One wheel design has to serve all ten free-running places on a tracked robot, so 20,000 a year. It rolls on the inside of a nylon link track, whose running face lies 19 mm from the axle. Guide horns 11.8 mm apart rise 5 mm on either side of it.

It turns on a 626 ball bearing (6 x 19 x 6). Measured from the track's middle plane, the bearing lies from 2.5 mm inboard to 3.5 mm outboard. A fixed spacer, 11.2 mm in diameter, comes up to the bearing from inboard; a 12 mm screw head sits against it from outboard. The bearing goes in from the outboard side and mustn't work its way out.

One wheel may carry the whole robot, 29.4 N, at about 140 rpm. Floors are dusty and nobody will oil it.

Acetal runs dry against nylon with little wear, and at 20,000 a year moulding is the obvious process. The wheel is 38 mm across and 11 mm wide, which leaves 0.4 mm to each guide horn.

A solid wheel would sink as it cooled, so it's cored from the inner face: walls of about 2 mm for rim, web and hub, joined by six 1.2 mm ribs. The tread has a slight draft toward the outer face.

The seat is 18.91 mm across, a 0.09 mm press on the bearing. In front of it a bead 0.2 mm high, 18.5 mm across, snaps over the bearing's rounded edge, so the fit doesn't rely on the press alone as the plastic relaxes. The bearing stops on a shoulder with a 14 mm opening, which clears the spacer, and lies 2 mm under the outer face.

CAD program (build123d, mm):

```python
"""Wheel. Z runs from the inner face to the outer; the bearing is pressed in from outside, past a bead and down to its shoulder."""

from itertools import pairwise
from math import radians, tan
from build123d import *

DRAFT = 1
WHEEL_D, WHEEL_W, WHEEL_WALL = 38, 11, 2
WHEEL_RIBS, WHEEL_RIB_T, WHEEL_BORE = 6, 1.2, 14  # cored from the inner face
BEARING_D = 19
BEARING_W = 6
BEARING_PRESS = 0.09
BEARING_SUNK, BEAD_H, BEAD_RAMP, SEAT_CHAMFER = 2, 0.25, 0.5, 0.5  # the bearing snaps past a bead, and so lies under the wheel's face


def profile(corners, on=Plane.XY):
    """A polygon; a corner's third number is its radius."""
    points = [c[:2] for c in corners]
    if sum(a[0] * b[1] - a[1] * b[0] for a, b in pairwise(points + points[:1])) < 0:
        points.reverse()
    with BuildSketch(on) as sketch:
        Polygon(*points, align=None)
        for x, y, *radius in corners:
            if radius and radius[0]:
                fillet(sketch.vertices().sort_by_distance((x, y, 0))[0], radius[0])
    return sketch.sketch


def turn(corners, mode=Mode.ADD):
    """Revolves a profile of (radius, z) about Z."""
    revolve(profile(corners, Plane.XZ), Axis.Z, mode=mode)


def bearing_seat():
    """Radius and z from the wheel's face inward: lead-in, bead, ramp on the bearing's rounded edge, and seat."""
    seat, bead, face = (BEARING_D - BEARING_PRESS) / 2, BEARING_D / 2 - BEAD_H, WHEEL_W - BEARING_SUNK
    return [(bead + SEAT_CHAMFER, WHEEL_W), (bead, WHEEL_W - 2 * SEAT_CHAMFER), (bead, face - 0.1 + BEAD_RAMP), (seat, face - 0.1), (seat, face - BEARING_W)]


r, seat, lean = WHEEL_D / 2, (BEARING_D - BEARING_PRESS) / 2, tan(radians(DRAFT / 2 + 0.1))
shoulder, ceiling = WHEEL_W - BEARING_SUNK - BEARING_W, WHEEL_W - WHEEL_WALL
floor, hub, rim = shoulder - WHEEL_WALL, seat + WHEEL_WALL - SEAT_CHAMFER / 2, r - WHEEL_WALL
with BuildPart() as wheel:
    turn([(r, 0), (r - WHEEL_W * lean, WHEEL_W, 0.8), *bearing_seat(), (WHEEL_BORE / 2, shoulder),
          (WHEEL_BORE / 2, floor), (hub, floor, 1), (hub + ceiling * lean, ceiling, 0.8), (rim - ceiling * lean, ceiling, 0.8), (rim, 0)])
    with BuildSketch(Plane.XY.offset(ceiling + 0.5)):
        with PolarLocations((hub + rim) / 2, WHEEL_RIBS):
            Rectangle(rim - hub + WHEEL_WALL, WHEEL_RIB_T)
    extrude(amount=shoulder - ceiling, taper=DRAFT)

result = wheel.part
```
